Across the top of a framed cupboard door, between stiles 340 mm apart and 19 mm thick, goes this member. A 3 mm skin is glued to its front. With zero at the door's top edge and the lock-side stile, the stiles' 8 mm dowel holes are 20 and 44 mm down, 9.5 behind the skin and 13 deep, for dowels 30 mm long. The strike plate of a magnetic catch, 1.2 mm thick, is screwed to the inner face with two 3 × 16 mm screws, 10 mm down and 10.5 and 33.5 mm along. The catch pulls with 30 N, and the top edge strikes a stop whenever a child slams the door. Indoor air; 200 doors a year.

Two things share the lock-side end: the dowels, and the strike plate's screws just above them. The end holes are 19 mm deep, so the upper one passes below the nearer screw. Its top is 16 mm down and the screw lies at 10, which leaves about 5 mm of wood between the holes.

I make the rail 60 mm high, with 12 mm of wood below the lower dowel hole and a wide glue face for the skin. It is 19 mm thick, flush with the stiles.

The strike's pilot holes are 2.1 mm and nearly 16 mm deep, so they stop about 3 mm short of the skin. Beech holds these short screws and takes the knocks at the stop. The rail is sawn from planed strip, bored in a jig and painted.

The model, in FreeCAD:

```python
"""Door top rail, drawn upside down: z runs down from the door's top edge.

x is from the rail's middle, with the lock-side end at -x; y is from the skin's outer face.
"""

import FreeCAD as App
import Part
from FreeCAD import Vector

CUPBOARD_W = 525
STILE_W = 30
DOORWAY = CUPBOARD_W - 2 * STILE_W
DOWEL_D = 8
DEEP = 19
STRIKE_SCREW = (3, 16)
PILOT = {3: 2.1, 3.5: 2.5, 4: 2.8}
DOOR_GAP, DOOR_T, SKIN_T, DOOR_FRAME = 2.5, 22, 3, 60
DOOR_W = DOORWAY - 2 * DOOR_GAP
DOOR_DOWELS = [((DOOR_T + SKIN_T) / 2, z) for z in (20, 44)]
BUFFER_H = 6
BUFFER_X = 378
CATCH_H = 13
STRIKE_T = 1.2
STRIKE_PITCH = 23
STRIKE_Z = BUFFER_H + CATCH_H / 2 - DOOR_GAP  # under the door's top


def pilot_size(screw, passed):
    """Diameter and depth, for a screw that has already passed so far through another piece."""
    return PILOT[screw[0]], screw[1] - passed + 1


def make_door_rail():
    length = DOOR_W - 2 * DOOR_FRAME
    piece = Part.makeBox(length, DOOR_T - SKIN_T, DOOR_FRAME, Vector(-length / 2, SKIN_T, 0))
    dowels = [
        Part.makeCylinder(DOWEL_D / 2, DEEP, Vector(s * length / 2, y, z), Vector(-s, 0, 0))
        for s in (-1, 1)
        for y, z in DOOR_DOWELS
    ]
    return piece.cut(dowels)


pilot_d, pilot_depth = pilot_size(STRIKE_SCREW, STRIKE_T)
pilots = [
    Part.makeCylinder(
        pilot_d / 2,
        pilot_depth,
        Vector(DOOR_W / 2 - BUFFER_X + s * STRIKE_PITCH / 2, DOOR_T, STRIKE_Z),
        Vector(0, -1, 0),
    )
    for s in (-1, 1)
]

result = make_door_rail().cut(pilots)
Part.show(result)
```
